Each motor pod of a drone has a white lamp that shines downward, so that the pilot sees the aircraft at dusk. This part is the window in the pod's floor.

- Floor: 1.5 mm thick plastic with a 14 mm round hole. The part goes in from inside and must not fall out.
- Lamp board: 6 mm above the floor's inner face, with its diodes pointing down.
- Room: two screw bosses leave a radius of 10 mm around the hole's centre.
- It passes white light and keeps splashes out.
- Outdoors, with grit thrown up on landing.
- 1,800 a year are needed.

A clear, weatherproof window suggests acrylic. The shape is a simple stepped disc, so I turn it from clear rod and polish it, which saves a mould.

The stem is 13.8 mm across and leaves 0.2 mm on diameter for adhesive in the 14 mm hole. A flange of 17 mm rests on the floor inside. Gravity and knocks from within then push the window onto its seat, and the flange stays inside the 10 mm radius between the bosses.

The flange is 1 mm thick, which leaves 5 mm below the lamp board for the diodes. The stem is 2 mm long, so it stands 0.5 mm proud of the floor outside. That last 0.5 mm is chamfered, which helps the stem find its hole. Both faces are flat, so the light spreads as the diodes send it.

The part in CadQuery (millimetres):

```python
"""Lamp lens."""

import cadquery as cq

GLUE_GAP = 0.2
LENS_D, LENS_FLANGE, LENS_T = 14, 17, 1

LENS_STEM = (LENS_D - GLUE_GAP) / 2
LENS = [(LENS_STEM - 0.5, -2), (LENS_STEM, -1.5), (LENS_STEM, 0), (LENS_FLANGE / 2, 0), (LENS_FLANGE / 2, LENS_T)]

window = (
    cq.Workplane("XZ")
    .polyline([(0, LENS[0][1]), *LENS, (0, LENS_T)])
    .close()
    .revolve(360, (0, 0, 0), (0, 1, 0))
)

result = window
```
